The white belly of a litter robot has a pictogram cut through it, which glows blue. This part closes the cut-out from behind and spreads the light.

- Cut-out: about 107 mm wide along the curve and 113 high, in several separate shapes.
- Belly's inner face there: radius 230 mm in plan. It also bulges gently from top to bottom, with a radius of about 2,750.
- A printed box behind holds this part by its edges in a recess 124.8 × 130.8 mm, the width measured along the curve of this part's front face. The box's opening is 116 × 123, measured straight across.
- LEDs on a flat board stand 22 mm behind this part's back at the middle, but only about 16 at the sides of the pictogram. They must not show as dots.
- No load beyond a visitor's finger. Cleaned with a damp cloth.
- 200 a year.

Single LEDs must disappear, so the material is opal acrylic, coloured blue, 2 mm thick. The finished window measures 124 along its curved front face and 130 in height, which leaves 0.4 of play all round in the recess, a ledge to bond to of 3.5 at top and bottom and 2.8 at the sides, and some 8 of cover beyond the pictogram on every side.

The belly curves both ways, but the window needs only one curve. Over half its height the belly falls back by 65² / (2 × 2,750) = 0.8. I set the window's face at radius 228.9, 1.2 behind the belly at mid-height; about 0.4 is left at top and bottom. A plain cylinder therefore fits, and the sheet can be draped over a simple form.

It is draped hot. Bent cold to this radius, the surface would stay strained by 2 / (2 × 229) = 0.44%, about 14 MPa for good, and acrylic under standing stress tends to craze when it is cleaned.

The flat blank is laser-cut larger than the window, because cast acrylic shrinks by up to about 2% in length and width when it is first heated. At mid-thickness the finished width is 124 × 227.9 / 228.9 = 123.5. With 2% of shrinkage the blank is therefore 123.5 / 0.98 = 126.0 wide and 130 / 0.98 = 132.7 high. Heat a trial piece from each batch of sheet, and correct the blank to the shrinkage that it shows.

The part in build123d (millimetres):

```python
"""Figure window."""

import math
from build123d import *

BELLY_ARC = (235, 450, 2750)
WALL = 4
WINDOW_AT, WINDOW_W, WINDOW_H, WINDOW_T = (-2.5, 520), 124, 130, 2  # (bearing, height)


def radius_at(arc, z, inset=0.0):
    r, top, bend = arc
    return r - bend + math.sqrt((bend - inset) ** 2 - (z - top) ** 2)


WINDOW_R = radius_at(BELLY_ARC, WINDOW_AT[1], WALL) - 1.2


def window_skin(width, height, outer, inner):
    """A piece of the window's cylinder, its edges cut square to it."""
    half = math.degrees(width / 2 / WINDOW_R)
    with BuildPart() as part:
        with BuildSketch(Plane.YZ.offset(0)):
            with Locations((0, (outer + inner) / 2)):
                Rectangle(height, outer - inner)
        revolve(axis=Axis((0, 0, -WINDOW_R), (0, 1, 0)), revolution_arc=2 * half)
    return part.part.rotate(Axis((0, 0, -WINDOW_R), (0, 1, 0)), -half)


skin = window_skin(WINDOW_W, WINDOW_H, 0, -WINDOW_T)
with BuildPart() as part:
    add(skin)

result = part.part
```
